- A steel pin crosses a foot from wall to wall and takes the pull of an air muscle at its middle. This part carries one end of the pin and keeps the muscle centred.
- Datum: the foot's middle, y outward along the pin.
- Wall: from y = 32 to 33.9, with a 12 mm hole.
- Pin: 7.96 mm, steel; its head and clip lie at y = ±36.4.
- Muscle's eye: 8 mm thick, centred at y = 0, and free to turn on the pin.
- Load: 910 N on the middle of the pin, half of it at each wall.
- The pin is drawn out by hand to free the muscle; the part stays in the foot.
- Four a year, for indoor use.

The 1.9 mm wall alone would guide the pin poorly, and the eye would wander along it. A turned flange with a long sleeve answers both, in 6061-T6.

The sleeve, 11.94 mm across, is glued into the wall's hole. It reaches inward to y = 4.2, so the eye has 0.2 mm on either side. The flange is 27 mm across and 2.5 mm thick; it gives the glue a face on the wall and the pin's head or clip a seat.

Under full pull the pin sags by 910 × 66.8³/(48 × 206 000 × 197) = 0.14 mm. If it touched the sleeve's inner end, it would lever the glued joint. The bore therefore fits at 8 mm only over the outer 6 mm, round the wall, and is opened to 8.4 mm further in. That leaves 0.22 mm round the pin, more than it sags.

The part in CadQuery (millimetres):

```python
"""Heel boss. Z points outward along the pin; z = 0 is the flange's outer face, at y = 36.4 from the foot's middle."""

import cadquery as cq

BREAK = 0.4  # lead-in on bores and shaft ends
SHEET = 1.9
GLUE_GAP = 0.06
INNER_Y = 31  # half the leg's width at the ankle, where it stands between the foot's walls
BOSS_D = 27
PIN_D = 8
FORK_GAP = 8.4
FOOT_Y = INNER_Y + 1
HEEL_BOSS_T, HEEL_SLEEVE_D, HEEL_LAND, HEEL_RELIEF_D = 2.5, 12, 6, 8.4  # the pin bears only at the walls


def turned(outline):
    """Solid turned about Z from (diameter, z) corners."""
    return (
        cq.Workplane("XZ")
        .polyline([(d / 2, z) for d, z in outline])
        .close()
        .revolve(360, (0, 0), (0, 1))
    )


HEEL_GRIP = 2 * (FOOT_Y + SHEET + HEEL_BOSS_T)


def heel_boss_outline():
    d, tip = HEEL_SLEEVE_D - GLUE_GAP, FORK_GAP / 2 - HEEL_GRIP / 2
    return ([(BOSS_D - 2 * BREAK, 0), (BOSS_D, -BREAK), (BOSS_D, -HEEL_BOSS_T), (d, -HEEL_BOSS_T), (d, tip + BREAK), (d - 2 * BREAK, tip)],
            [(HEEL_RELIEF_D, tip), (HEEL_RELIEF_D, -HEEL_LAND - 0.1), (PIN_D, -HEEL_LAND), (PIN_D, -BREAK), (PIN_D + 2 * BREAK, 0)])


outside, inside = heel_boss_outline()
result = turned(outside + inside)
```
